Design the cross piece of a steel pallet, 820 mm wide and 165 mm high. Three of them stand across each pallet, 575 mm apart.

They join long folded channels of 2.5 mm sheet with 25 mm legs. At the bottom, two 85 mm wide runners open upward; at the top, two 85 mm edge slats and four 70 mm slats open downward. Runners and edge slats lie flush with the pallet's sides. The 70 mm slats are centred 68 and 210 mm either side of the middle. The pallet rides on belts under the runners, and nothing else may touch them.

A full pallet carries 3.8 kN of tiles on three of the inner slats. It lives in wet cement, and we build 84 pallets a year, so 252 pieces. Whoever puts a pallet together shouldn't need to measure anything.

The pallet is welded, so the piece should be its own jig. It is a flat 3 mm S235 plate, laser-cut, with a tongue for every channel: six up and two down. Each tongue fills its channel's inside width less 0.5 mm a side, and 3 mm corner bevels clear the bends. The channels drop on and are in place across the pallet and in height. Along the channels the tongues set nothing, and with them alone the 575 mm between bearers would have to be measured. So the pallet is welded in a bench jig. Between the runners it has three slots 575 mm apart that hold the pieces upright, and 75 mm beyond an outer slot a stop for the ends of the 1300 mm channels. The welded pallet lifts straight out.

Between the tongues the plate is full width from 25 to 140 mm high, so the channels' legs rest on its edges. In the middle it goes down further, to 5 mm above the belts' plane, which makes it 135 mm deep where it bends most.

The middle bearer may take five eighths of the tiles, 2.4 kN. As one load midway between runners 735 mm apart, that is 441 N m, or 48 MPa. Depth does the work, so thin sheet is enough and the pallet stays light.

The model, in CadQuery:

```python
"""Bearer, lying flat: x runs across the pallet from its middle, y is the height above the belts' plane."""

import math
import cadquery as cq

SIDES = (-1, 1)  # near, far
PALLET_W = 820
PALLET_H = 165
SLAT_T, SLAT_H, SLAT_W, EDGE_W, SLAT_Y = 2.5, 25, 70, 85, (-210, -68, 68, 210)
EDGE_Y = (PALLET_W - EDGE_W) / 2
BEARER_T = 3


def block(width, ys):
    """A block across the middle of the pallet, between the given heights."""
    return (
        cq.Workplane("XY", origin=(0, ys[0], 0))
        .box(width, ys[1] - ys[0], BEARER_T, centered=(True, False, True))
    )


def tongue(y, width, root, tip):
    w, ease = width / 2 - SLAT_T - 0.5, math.copysign(3, root - tip)
    return (
        cq.Workplane("XY")
        .polyline([(y - w, root), (y - w, tip + ease), (y - w + 3, tip), (y + w - 3, tip), (y + w, tip + ease), (y + w, root)])
        .close()
        .extrude(BEARER_T / 2, both=True)
    )


bearer = block(PALLET_W, (SLAT_H, PALLET_H - SLAT_H))
bearer = bearer.union(block(PALLET_W - 2 * EDGE_W - 2, (2 * SLAT_T, SLAT_H)))
for y, width in [(y, SLAT_W) for y in SLAT_Y] + [(s * EDGE_Y, EDGE_W) for s in SIDES]:
    bearer = bearer.union(tongue(y, width, PALLET_H - SLAT_H, PALLET_H - SLAT_T))
for side in SIDES:
    bearer = bearer.union(tongue(side * EDGE_Y, EDGE_W, SLAT_H, SLAT_T))

result = bearer
```
